Tools are screwed to this flange at the end of a robot's wrist. Datum: x forward along the twist axis; tools seat on the spigot's end at x = 100 and reach back to x = 96.

- Tools: 62 mm spigot 5 mm long, eight M4 on 56 mm starting at 22.5°, a 4 mm pin at 28 mm radius, and a free 50 mm bore for lines.
- Crossed roller bearing, 90 mm bore, x = 78 to 86; its inner ring is clamped from behind by a washer.
- Lip seal for a 100 mm shaft, x = 88 to 93, pushed on from the front.
- The driving gear behind has a 58 mm bore, x = 72 to 75.7, to centre it and six M3 threads on a 69 mm circle.
- Zero mark: a dot on the front face at 45 mm radius, on the pin's side. At the axis's zero it lines up with a dot on the seal's fixed housing.
- Payload 12 kg; peaks 30 N m twisting and 54 N m tilting.
- Workshop air with weld spatter.
- Make 40 a year.

All the working faces are round and must run true to each other, so this is a lathe part. C45 takes the small threads and the seal's lip better than aluminium would.

From the rear, the steps are a 58 mm neck for the gear, the 90 mm bearing seat, a 95 mm shoulder, the 100 mm seal land and the 62 mm spigot. The bearing seat is 0.2 mm shorter than the bearing, so the washer clamps the ring and not the flange. A 30° cone at the front of the seal land opens the lip as the seal goes on.

The six M3 screws enter from the front in 6 mm counterbores, outside the spigot. To pass 30 N m by friction each holds 30 / 0.0345 / 6 = 145 N, which takes about 1 kN of preload.

Between spigot and bore the tool's M4 threads have only 1 mm of metal on either side. The pattern is given, so I keep them 8 mm deep.

CAD program (CadQuery, mm):

```python
"""Tool flange. Its z is the brief's x, from the same origin."""

import math
import cadquery as cq

PITCH = {3: 0.5, 4: 0.7, 5: 0.8, 6: 1, 8: 1.25, 10: 1.5, 12: 1.75, 16: 2, 20: 2.5}
CLEAR = {3: 3.4, 4: 4.5, 5: 5.5, 6: 6.6, 8: 9, 10: 11, 12: 13, 16: 18, 20: 22}
SLIP = 0.04
NIP = 0.2  # gap left under a ring that clamps a bearing
DRILL_POINT = 140
FLANGE_X = 100
MARK_POINT = 118  # of the drill that spots the zero marks
EDGE = 0.3


def polar(r, angle):
    return r * math.cos(math.radians(angle)), r * math.sin(math.radians(angle))


def ring(d, count, start=0):
    return [polar(d / 2, start + k * 360 / count) for k in range(count)]


def spun(points):
    """The solid of revolution about z with the half section points (r, z)."""
    return cq.Workplane("XZ").polyline(points).close().revolve(360, (0, 0, 0), (0, 1, 0))


def finished_hole(d, depth, pilot_d, pilot_depth):
    """A tapped or reamed hole down from z = 0, with its pilot drill's point below."""
    tip = pilot_depth + pilot_d / 2 / math.tan(math.radians(DRILL_POINT / 2))
    return spun([(0, -tip), (pilot_d / 2, -pilot_depth), (pilot_d / 2, -depth), (d / 2, -depth), (d / 2, 0), (0, 0)])


CABLE_BORE = 50  # along the twist axis
CROSS_ROLLER, CROSS_ROLLER_X = (90, 106, 8), 78
FRONT_SEAL = (100, 110, 5)

FLANGE_NECK_D = 58
FLANGE_TIES = ring(69, 6)
SPIGOT_D, SPIGOT_L, TOOL_PCD = 62, 5, 56
TOOL_SCREWS, TOOL_PIN = ring(TOOL_PCD, 8, 22.5), (0, TOOL_PCD / 2)

neck_r = (FLANGE_NECK_D - SLIP) / 2
roller_r = CROSS_ROLLER[0] / 2
roller_z = CROSS_ROLLER_X + NIP
seal_r = FRONT_SEAL[0] / 2
spigot_r = (SPIGOT_D - SLIP) / 2
face_z = FLANGE_X - SPIGOT_L
bore_r = CABLE_BORE / 2
lead_in = 5.5 / 2  # of the lip seal, at 30 degrees

body = spun([
    (neck_r - EDGE, 72.5),
    (neck_r, 72.5 + EDGE),
    (neck_r, roller_z),
    (roller_r - EDGE, roller_z),
    (roller_r, roller_z + EDGE),
    (roller_r, 86),
    (47.5 - EDGE, 86),
    (47.5, 86 + EDGE),
    (47.5, 87.5),
    (seal_r - EDGE, 87.5),
    (seal_r, 87.5 + EDGE),
    (seal_r, face_z - lead_in / math.tan(math.radians(30))),
    (seal_r - lead_in, face_z),
    (spigot_r, face_z),
    (spigot_r, FLANGE_X - EDGE),
    (spigot_r - EDGE, FLANGE_X),
    (bore_r + EDGE, FLANGE_X),
    (bore_r, FLANGE_X - EDGE),
    (bore_r, 72.5 + EDGE),
    (bore_r + EDGE, 72.5),
])

# counterbores and gear screws
ties = cq.Workplane("XY", origin=(0, 0, 89)).pushPoints(FLANGE_TIES)
body = body.cut(ties.circle(6 / 2).extrude(7))
body = body.cut(ties.circle(CLEAR[3] / 2).extrude(-11.5))

# tool screws
tapped = finished_hole(4, 8, 3.3, 8 + 3 * PITCH[4])
for x, y in TOOL_SCREWS:
    body = body.cut(tapped.translate((x, y, FLANGE_X)))

# tool pin
reamed = finished_hole(4, 6, 3.8, 7)
body = body.cut(reamed.translate((*TOOL_PIN, FLANGE_X)))

# zero mark: one of two dots that line up across a joint at its zero
mark = spun([(0, -1 - 1 / math.tan(math.radians(MARK_POINT / 2))), (1, -1), (1, 1), (0, 1)])
body = body.cut(mark.translate((0, seal_r - 5, face_z)))

result = body
```
